Each sprung drive wheel of our pallet vehicle swings on a pivot held by two bearing housings. We need the pad that carries one housing on the welded frame.

Take the middle of the pad as datum. Below it runs a 40 × 40 mm tube with 3 mm walls, square to the housing's length. The housing's foot is 102 × 24 mm and 17 mm thick. Its two M8 screws stand 42 mm to each side of the middle and reach 8 mm below the foot. An 8 mm dowel in the middle must stand 6 mm proud, to enter a notch in the foot; it sets the wheel's direction.

The worst load is 3.3 kN along the foot, 37 mm above the pad, when a tyre scrubs sideways. The housing's height can follow your thickness, up to 15 mm. We need 240 a year.

The pad has to hold two threads and a dowel in true position on a frame that welding will distort. So it is a plain laser-cut blank of S235, which welds readily to the tube. Its holes are drilled, tapped and reamed in a jig after welding. The dowel's hole lies over the tube, so where the tube's wall is closed there, the drill goes on through it and lets the reamer run out.

It is 102 mm long, like the foot, and 30 mm wide, which leaves 3 mm beyond the foot on each side. The screws fall 22 mm outside the tube's walls, so the tap runs out into free air.

At 10 mm thick it takes all 8 mm of screw. The load tilts the housing with 3.3 kN × 37 mm = 122 N m, or about 1.45 kN at each screw. Over the 22 mm overhang that bends the 30 × 10 mm section to about 64 MPa, well inside S235.

The part in CadQuery (millimetres):

```python
"""Seat pad."""

import cadquery as cq

DOWEL = 8
SEAT_FOOT = 102
SEAT_SCREW = 42
SEAT_PAD = (SEAT_FOOT, 30)
SEAT_PAD_T = 10
SEAT_HOLES = [(-SEAT_SCREW, 0), (SEAT_SCREW, 0)]
corner = 4

result = (
    cq.Workplane("XY")
    .box(*SEAT_PAD, SEAT_PAD_T, centered=(True, True, False))
    .edges("|Z")
    .fillet(corner)
    .faces(">Z")
    .workplane(origin=(0, 0, SEAT_PAD_T))
    .pushPoints([(0, 0), *SEAT_HOLES])
    .hole(DOWEL)
)
```
